- Takes the current from the outer end of a foil coil, out over the surrounding 10 kV coil, and up to a bolted connection. 1,800 a year.
- Datum: the coil's axis and lower end; x across, z up.
- The foil's end stands at x = -122, from z = 15 to 395, and must be joined over its full height.
- The 10 kV coil is wound over this joint, so thickness and sharp edges there cost insulation.
- That coil reaches x = -170. Its end insulation has its top at z = 423.
- The upper connection lies flat on a vertical face at x = -202. It is 30 mm wide, with 11 mm holes at z = 506 and 536.
- A brace with a slot of 8 × 32 mm, centred on x = -199, steadies the part from z = 449 to 457.
- 455 A continuous, 11.4 kA for 2 s. Oil up to 100 °C.

One piece of copper bar, 30 × 6 mm, does the whole run. It is cranked twice and drilled, so the only joints are the weld to the foil and the bolted lap.

The lower leg starts at z = 0 and passes the whole foil, which is TIG welded to it. Current so leaves the foil evenly over its height. Laid flat, the bar adds only 6 mm under the 10 kV coil. Its edges are rounded to 2 mm, since sharp ones would cut the insulation and concentrate the voltage.

The level run has its underside at z = 425, 2 mm above the end insulation. The upper leg stands at x = -196 to -202, beyond the 10 kV coil. Its bend ends about 10 mm below the brace, so the slot holds a straight length. Two 11 mm holes match the connection.

Below the holes, the section of 177 mm² carries 455/177 = 2.6 A/mm². In a short circuit, 64 A/mm² for 2 s warms it by nearly 60 K.

CAD program (build123d, mm):

```python
"""LV finish bar."""

from build123d import *

SKID_H = 65
PAN_T = 6
PACKETS = ((150, 75), (135, 112), (120, 134), (100, 154), (80, 168), (65, 176))  # strip width, stack over both sides
OVAL = 36  # limbs and coils are two half rounds, so far apart; radii count from their centres
WINDOW_H = 440
COIL_H = 410
LV_R = (83, 104)
PAD_BOARD = 2
FOOT_T = 12
BAR_W, BAR_T, BAR_EDGE, BAR_R, BAR_HOLE, BAR_END, BAR_PITCH = 30, 6, 2, 7.5, 11, 15, 30  # the first hole lies 15 from the bar's end, the next 30 further on
FINISH_X, FINISH_Z = (-OVAL / 2 - LV_R[1], -196), (677, 803)
FLOOR_Z = SKID_H + PAN_T
CORE_W = PACKETS[0][0]
LIMB_L = WINDOW_H + CORE_W  # between the yokes' middles
LOWER_CLAMP_Z = FLOOR_Z + PAD_BOARD + FOOT_T
LOWER_YOKE_Z = LOWER_CLAMP_Z + PAD_BOARD + CORE_W / 2
CORE_Z = LOWER_YOKE_Z + LIMB_L / 2
COIL_Z = CORE_Z - COIL_H / 2
x = FINISH_X
z = FINISH_Z
holes = 2

inner, outer, run, top = x[0] - BAR_T / 2, x[1] - BAR_T / 2, z[0] + BAR_T / 2 - COIL_Z, z[1] - COIL_Z
with BuildPart() as part:
    with BuildLine(Plane.XZ):
        FilletPolyline((inner, 0), (inner, run), (outer, run), (outer, top), radius=BAR_R + BAR_T / 2)
    with BuildSketch():
        with Locations((inner, 0)):
            RectangleRounded(BAR_T, BAR_W, BAR_EDGE)
    sweep()
    with Locations(*[Plane.YZ * Pos(0, top - BAR_END - k * BAR_PITCH) for k in range(holes)]):
        Hole(BAR_HOLE / 2)

result = part.part
```
